The casters of our stacker are sprung, and each slides up and down on a round steel post inside a guide tube. I want a bush for the tube's ends, the same one top and bottom: four a truck, 800 a year.

Measured from the tube's end face, the bore is 46.00 for a depth of 30 and 44 beyond that. The tube is 60 outside. The post is ground to 39.9, and I want 0.1 of play on it once the bush is in.

At rest the lower end of the tube stands 10 above the plate that carries the caster. Upward travel has to stop after 6, with up to 4 kN on the stop, and there is no other part to take it. Side load is about 1 kN a bush. Movement is short and frequent; grease is rare.

The lower bush has two duties, guiding and stopping, so it gets a flange. The gap is 10 and the travel 6, which makes the flange 4 thick. At 56 across it stays inside the tube's 60. Its face takes 4 kN at about 4 MPa.

Phosphor bronze stands sparse grease and short strokes. The bush is turned and bored from cored bar in one chucking, so bore and outside run true to each other.

The outside is 46.05, a press fit of 0.05 in the tube. Pressing closes the bore by about 0.04, so I bore it to 40.04 and it ends at 40.00, which gives the 0.1 of play without reaming in place. The sleeve is 28 long and stops 2 short of the tube's shoulder, so the flange always seats first. At 1 kN it carries 0.9 MPa. The mouths of the bore are chamfered to lead the post in.

The model, in CadQuery:

```python
"""Guide bush."""

import cadquery as cq

POST_D = 40
BUSH_CLOSING = 0.04
BUSH_D = 46
BUSH_L = 28
BUSH_FLANGE = 4

BUSH_BORE, BUSH_R = (POST_D + BUSH_CLOSING) / 2, BUSH_D / 2 + 0.025
# The half section (radius, z), to revolve about Z.
GUIDE_BUSH = [(BUSH_BORE, 1 - BUSH_FLANGE), (BUSH_BORE + 1, -BUSH_FLANGE), (28, -BUSH_FLANGE), (28, 0), (BUSH_R, 0), (BUSH_R, BUSH_L - 1), (BUSH_R - 0.5, BUSH_L),
              (BUSH_BORE + 0.5, BUSH_L), (BUSH_BORE, BUSH_L - 0.5)]

result = cq.Workplane("XZ").polyline(GUIDE_BUSH).close().revolve(360, (0, 0), (0, 1))
```
